Design the plate that closes the back of a vehicle's folded steel body. The body is a channel of 3 mm sheet, open below. Measured from the ground on the centre line, its inside is 274 mm wide, its top's underside is at 502 mm and its lower edge at 365 mm. The inside bend radius is 3 mm.

Two horizontal brackets are welded across the plate's outer face, at heights of 369 to 375 and 453 to 459 mm. They also reach the channel's sides, and together they pull backward with 10.8 kN. Two 4 mm sensor cables must enter between the brackets, within 25 mm of the centre line, and stay splash-tight. Make 50 a year.

A flat laser-cut plate of mild steel is enough here, since the brackets also hand their pull to the channel's sides. I make it 3 mm thick like the channel, so that both edges of the weld heat alike.

It fills the opening at 274 × 137 mm. Its two top corners have a radius of 4 mm, which clears the channel's 3 mm bend; square corners would foul it.

The cables pass through two 12 mm holes for sealing grommets, 439 mm above the ground and at −6 and +12 mm from the centre line. Their upper edges lie 8 mm below the upper bracket, which keeps rain off them. The grommets' rims take 2 mm of that, and the 6 mm left has room for a 3 mm weld bead along the bracket's underside. Holes 4 mm higher would leave only 2 mm, and the bead would lift the rims and let water in. Six millimetres of sheet remain between the holes. The plate is coated together with the welded body.

The part in CadQuery (millimetres):

```python
"""Rear wall."""

import cadquery as cq

SHELL_W, SHELL_T, SHELL_R, SHELL_TOP, BELLY_Z = 280, 3, 3, 505, 365
WALL_W, WALL_TALL = SHELL_W - 2 * SHELL_T, SHELL_TOP - SHELL_T - BELLY_Z
GROMMET_HOLE = 12
REAR_GROMMETS = [(-6, 439), (12, 439)]  # their rims stay clear of the weld under the upper bracket
thickness = SHELL_T
holes = [(GROMMET_HOLE, REAR_GROMMETS)]

wall = (
    cq.Workplane("XY")
    .center(0, BELLY_Z + WALL_TALL / 2)
    .rect(WALL_W, WALL_TALL)
    .extrude(thickness)
    .edges("|Z and >Y")
    .fillet(SHELL_R + 1)
)
for d, places in holes:
    wall = wall.cut(cq.Workplane("XY").pushPoints(places).circle(d / 2).extrude(thickness))

result = wall
```
